- Carries the two eyepiece units of a tilting binocular; 150 a year.
- Datum: the hinge axis, and the middle between the eyes.
- Two arms hold the hinge. Their inner faces are 24.3 mm to each side, and the hollow between them has a radius of 19.4 mm about the axis. The head tilts ±45° against them.
- Hinge bushes, 16 mm outside, are pressed in; their inner ends lie 17.5 mm from the middle.
- A 3 mm thick gear with 40 teeth turns with the head on one side, held by two M3 screws at radius 13.5 mm. To mesh, it sits half a tooth round, so the line through its screws is 4.5° off parallel with the eyepiece units' face.
- Light comes along the hinge onto two 12 mm rod mirrors and leaves at right angles, 11 mm to each side.
- Each eyepiece unit swings on a face 29 mm from the axis. Its hollow journal is 17.97 × 8 mm. A 5 mm shoulder screw, in line with the eyepiece and 27.7 mm from the journal, clamps a 6 mm plate and must stop the swing at eye distances of 55 and 75 mm.

The head joins a hinge tongue to a flat plate, with light passing through both. I cast it in A356 by the investment process and machine the seats, since only those need precision.

The tongue is 45 mm wide and has a 19 mm radius. With the 3 mm gear it fills 48 mm of the 48.6 mm between the arms. It is drilled 12 mm along the hinge for the mirrors and counterbored to 15.98 mm, so the bushes press in. Two more 12 mm bores lead the light up to the plate.

The plate is 92 × 51 mm and 6 mm thick, as the shoulder screws require. It is cast 0.8 mm thicker and milled flat, because both eyepiece units slide on it. The two 18 mm journal bores are 22 mm apart, which leaves a 4 mm wall.

Curved slots of 5.5 mm guide the screws. Eye distance is 22 + 2 × 27.7 × cos of the swing angle, so slots from about 17° to 53° end at 75 and 55 mm.

CAD program (CadQuery, mm):

```python
"""Binocular head."""

from math import acos, cos, degrees, hypot, radians, sin
import cadquery as cq

STEREO_BASE = 22
PUPIL_RANGE = (55, 75)
EYE_SHIFT = (18, 21)
JOURNAL_D = 18
JOURNAL_L = 8
BINO_PLATE = 6
HINGE_SPAN = 40
HEAD_Z = 29
BINO_R = 19
TONGUE_HALF = 24
GEAR_T = 3


def polar(r, angle):
    return r * cos(radians(angle)), r * sin(radians(angle))


def ring(r, count, start=0):
    return [polar(r, start + 360 * k / count) for k in range(count)]


def drill(d, depth, tap=0, thread=0):
    """Drilled hole, with the drill's point; tapped at the major diameter."""
    r = d / 2
    mouth = [(tap / 2, 0), (tap / 2, -thread), (r, -thread)] if tap else [(r, 0)]
    return (
        cq.Workplane("XZ")
        .polyline([(0, 0), *mouth, (r, -depth), (0, -depth - 0.6 * r)])
        .close()
        .revolve(360, (0, 0, 0), (0, 1, 0))
        .val()
    )


PATHS = [(-STEREO_BASE / 2, 0), (STEREO_BASE / 2, 0)]
ECCENTRIC = hypot(*EYE_SHIFT)
SWING_RANGE = [degrees(acos((pupils - STEREO_BASE) / 2 / ECCENTRIC)) for pupils in PUPIL_RANGE[::-1]]
SWING_PIN = 5
PLATE_HALF = 46
BUSH_X = 17.5


def swing_slot():
    """Its ends stop the housing's screw."""
    short = degrees(0.25 / ECCENTRIC)
    start, end = -SWING_RANGE[1] + short, -SWING_RANGE[0] - short
    middle = (start + end) / 2
    inner = ECCENTRIC - (SWING_PIN + 0.5) / 2
    outer = ECCENTRIC + (SWING_PIN + 0.5) / 2
    return (
        cq.Workplane("XY", origin=(STEREO_BASE / 2, 0, HEAD_Z))
        .moveTo(*polar(inner, start))
        .threePointArc(polar(inner, middle), polar(inner, end))
        .tangentArcPoint(polar(outer, end), relative=False)
        .threePointArc(polar(outer, middle), polar(outer, start))
        .tangentArcPoint(polar(inner, start), relative=False)
        .close()
        .extrude(-BINO_PLATE)
    )


GEAR_TEETH = HINGE_SPAN
GEAR_BOLTS = ring(13.5, 2, 90 + 180 / GEAR_TEETH)
GEAR_SIDE = cq.Plane(origin=(TONGUE_HALF - GEAR_T, 0, 0), xDir=(0, 0, 1), normal=(1, 0, 0))
FAR_SIDE = cq.Plane(origin=(-TONGUE_HALF, 0, 0), xDir=(0, 0, 1), normal=(-1, 0, 0))


def bino_head_casting():
    plate = (
        cq.Workplane("XY", origin=(0, -3.5, HEAD_Z - BINO_PLATE))
        .rect(2 * PLATE_HALF, 51)
        .extrude(BINO_PLATE)
        .edges("|Z")
        .fillet(12)
    )
    flat = 0.01
    tongue = (
        cq.Workplane("YZ", origin=(-TONGUE_HALF, 0, 0))
        .moveTo(-BINO_R, HEAD_Z - 1)
        .lineTo(-BINO_R, -flat)
        .tangentArcPoint((-flat, -BINO_R), relative=False)
        .lineTo(flat, -BINO_R)
        .tangentArcPoint((BINO_R, -flat), relative=False)
        .lineTo(BINO_R, HEAD_Z - 1)
        .close()
        .extrude(2 * TONGUE_HALF - GEAR_T)
    )
    return plate.union(tongue)


def make_bino_head():
    top = cq.Workplane("XY", origin=(0, 0, HEAD_Z))
    journals = top.pushPoints(PATHS).circle(JOURNAL_D / 2).extrude(-JOURNAL_L - 0.5)
    slot = swing_slot()
    light = drill(12, HEAD_Z)
    light_paths = top.pushPoints(PATHS).eachpoint(lambda loc: light.moved(loc), True)

    # hollow hinge
    bore = cq.Workplane(GEAR_SIDE).circle(6).extrude(-(2 * TONGUE_HALF - GEAR_T))
    gear_bush = cq.Workplane(GEAR_SIDE).circle(15.98 / 2).extrude(BUSH_X - (TONGUE_HALF - GEAR_T))
    far_bush = cq.Workplane(FAR_SIDE).circle(15.98 / 2).extrude(BUSH_X - TONGUE_HALF)
    m3 = drill(2.5, 8, tap=3, thread=7)
    bolts = cq.Workplane(GEAR_SIDE).pushPoints(GEAR_BOLTS).eachpoint(lambda loc: m3.moved(loc), True)

    return (
        bino_head_casting()
        .cut(journals)
        .cut(slot)
        .cut(slot.mirror("YZ"))
        .cut(light_paths)
        .cut(bore)
        .cut(gear_bush)
        .cut(far_bush)
        .cut(bolts)
    )


result = make_bino_head()
```
